Design the sheet that makes up the core of a permanent-magnet rotor turning at 4,000 rpm. Two packs, each 68 mm long and of 136 sheets, sit on a 36.94 mm shaft with one keyway 5 mm wide and 2.5 mm deep below a 37 mm circle. Each pack carries eight arc magnets, 21 mm wide and 3.5 mm thick, whose inner faces lie on a 31.5 mm radius about the axis. The second pack's magnets must stand 7.5° round from the first's, yet one sheet must serve both. Peak torque is 46 N m over both packs, and the rotor should be light. At 272 sheets a motor, 5.44 million are needed a year.

The 7.5° offset comes from the sheet itself. Its key tab stands 3.75° off the middle of a magnet seat, so a pack that is turned over lands 3.75° to the other side. One progressive die then makes every sheet, in 0.5 mm M400-50A.

The tab is 4.94 mm wide in the 5 mm keyway and 2 mm high, so it clears the floor. The 37 mm bore leaves 0.06 mm on diameter for retaining compound, which stops the tabs knocking when torque reverses.

Nubs 2.4 mm wide and 0.8 mm high separate the magnets, with about 0.45 mm to spare on each side. Eight 7 mm holes on a 24.5 mm radius take out mass. They lie under the middles of the poles, where little flux runs round the core.

The part in build123d (millimetres):

```python
"""Rotor sheet."""

import math
from build123d import *

SHEET = 0.5
POLES = 8
STAGGER = 7.5
CORE_R = 31.5
CORE_BORE = 37
NUB_W, NUB_H = 2.4, 0.8
LIGHT_HOLE, LIGHT_R = 7, 24.5
TAB_W = 4.94
TAB_H = 2
MAGNET_W = 21


def polar(radius, angle):
    return radius * math.cos(math.radians(angle)), radius * math.sin(math.radians(angle))


def circle_of(radius, count, start=0):
    return [polar(radius, start + k * 360 / count) for k in range(count)]


def swung(corners, angle):
    """Corners (x, y, radius) turned about the axis."""
    c, s = polar(1, angle)
    return [(x * c - y * s, x * s + y * c, r) for x, y, r in corners]


def all_round(corners, count):
    return [corner for k in range(count) for corner in swung(corners, k * 360 / count)]


def rounded(corners):
    """A sketch from corners (x, y, radius)."""
    with BuildSketch() as outline:
        Polygon(*[corner[:2] for corner in corners], align=None)
        for radius in sorted({r for _, _, r in corners if r}):
            spots = [(x, y) for x, y, r in corners if r == radius]
            fillet([v for v in outline.vertices() if any(math.dist((v.X, v.Y), s) < 1e-4 for s in spots)], radius)
    return outline.sketch


def rotor_outline():
    """Eight seats for the magnets, with a nub between each two; the first seat lies half the stagger off the x axis."""
    seat = math.degrees(math.asin(MAGNET_W / 2 / CORE_R))
    nub = 180 / POLES
    c, s = polar(1, nub - seat)
    foot = (CORE_R - s * NUB_W / 2) / c
    side = [(foot, -NUB_W / 2, 0), (CORE_R + NUB_H, -NUB_W / 2, 0.3), (CORE_R + NUB_H, NUB_W / 2, 0.3), (foot, NUB_W / 2, 0)]
    pole = [(CORE_R / math.cos(math.radians(seat)), 0, CORE_R), *swung(side, nub)]
    return swung(all_round(pole, POLES), STAGGER / 2)


def rotor_holes():
    return circle_of(LIGHT_R, POLES, STAGGER / 2)


with BuildPart() as sheet:
    with BuildSketch():
        add(rounded(rotor_outline()))
        Circle(CORE_BORE / 2, mode=Mode.SUBTRACT)
        with Locations((0, CORE_BORE / 2)):
            RectangleRounded(TAB_W, 2 * TAB_H, 0.4)  # the tab that keys it to the shaft
        with Locations(*rotor_holes()):
            Circle(LIGHT_HOLE / 2, mode=Mode.SUBTRACT)
    extrude(amount=SHEET)

result = sheet.part
```
